Coffee passes through this piece on its way out of the grounds in a stovetop coffee maker. Heights are from the boiler's ledge. Below the piece is the coffee basket, of 30.9 mm inner radius, with its lip's top at 0.3 mm. Its rim rests on a silicone ring whose flat back is at 4 mm; the ring's bore is 31 mm in radius, with a 1.2 mm rounded upper edge. Above is the cup's floor, a cone that passes through 38.05 mm radius at 2.95 mm height and rises inward at 25°; it takes the upward load. On the axis a riser tube starts at 9.9 mm. Normal brewing gives up to 1.5 bar, and a clogged piece sees 2.2 bar from below, at 135 °C. Openings may be at most 1 mm wide, with at least 66 mm² in total. Make 20,000 a year.

A clogged filter is a pressure plate. Flat, in 0.6 mm sheet, it would see 1.24 × 0.22 × 31² / 0.6² = 728 MPa, far above the 205 MPa or so at which hot grade 2 titanium yields. So I draw a pan that fits the silicone ring's bore and arch its floor upward by 5 mm. I estimate 139 MPa at 1.5 bar. At 2.2 bar that scales to about the yield stress, so this case must be tested.

The pan is 4 mm deep, which puts its lowest ring level with the ledge, inside the basket. Its rim lies on the silicone and runs out to 34.5 mm radius, where its upper edge meets the cup's floor and passes the load on.

The sheet is drawn first and then perforated with 169 holes of 0.8 mm, 85 mm² in total.

The part in CadQuery (millimetres):

```python
"""Upper filter."""

from math import cos, pi, radians, sin, tan
import cadquery as cq

FILTER_HOLE, FILTER_PITCH, FILTER_RINGS = 0.8, 3.8, 7
UPPER_T, UPPER_R, PAN_R, PAN_DEPTH, UPPER_RISE, UPPER_SLOPE, UPPER_CROWN = 0.6, 34.5, 31, 4, 5, 18, 80


def arch(radius, rise, slope, crown_r, corner_r):
    """Corners of a floor that is arched to bear pressure; its lowest ring lies at z = 0."""
    z = corner_r * (1 - tan(radians(45 + slope / 2)))
    return [(0, rise, 0), (radius - (rise - z) / tan(radians(slope)), rise, crown_r), (radius, z, corner_r)]


UPPER = [*arch(PAN_R, UPPER_RISE, UPPER_SLOPE, UPPER_CROWN, 3 * UPPER_T), (PAN_R, PAN_DEPTH, 2 * UPPER_T),
         (UPPER_R, PAN_DEPTH, 0)]


def bent(corners, offset=0):
    """Ends of the straights of a line through corners, moved to its left by offset;
    the last figure of each corner is its bend radius."""
    points = [cq.Vector(x, z, 0) for x, z, _ in corners]
    legs = [(end - start).normalized() for start, end in zip(points, points[1:])]
    sides = [cq.Vector(-leg.y, leg.x, 0) * offset for leg in legs]
    line = [points[0] + sides[0]]
    for i in range(1, len(points) - 1):
        reach = corners[i][2] * tan(legs[i - 1].getAngle(legs[i]) / 2)
        line.append(points[i] - legs[i - 1] * reach + sides[i - 1])
        line.append(points[i] + legs[i] * reach + sides[i])
    line.append(points[-1] + sides[-1])
    return [(p.x, p.y) for p in line]


def shell(corners, thickness):
    """A round shell, with its wall on the left of its corners."""
    lower, upper = bent(corners), bent(corners, thickness)
    profile = cq.Workplane("XZ").moveTo(*upper[0])
    for line in (lower, upper[::-1]):
        profile = profile.lineTo(*line[0])
        for start, end in zip(line[1:-1:2], line[2:-1:2]):
            profile = profile.lineTo(*start).tangentArcPoint(end, relative=False)
        profile = profile.lineTo(*line[-1])
    return profile.close().revolve(360, (0, 0, 0), (0, 1, 0))


def filter_holes():
    rings = [(n * FILTER_PITCH, max(6 * n, 1)) for n in range(FILTER_RINGS + 1)]
    return [(r * cos(2 * pi * i / count), r * sin(2 * pi * i / count)) for r, count in rings for i in range(count)]


disc = shell(UPPER, UPPER_T)

holes = filter_holes()
plate = disc.cut(cq.Workplane("XY").pushPoints(holes).circle(FILTER_HOLE / 2).extrude(2 * UPPER_RISE))

result = plate
```
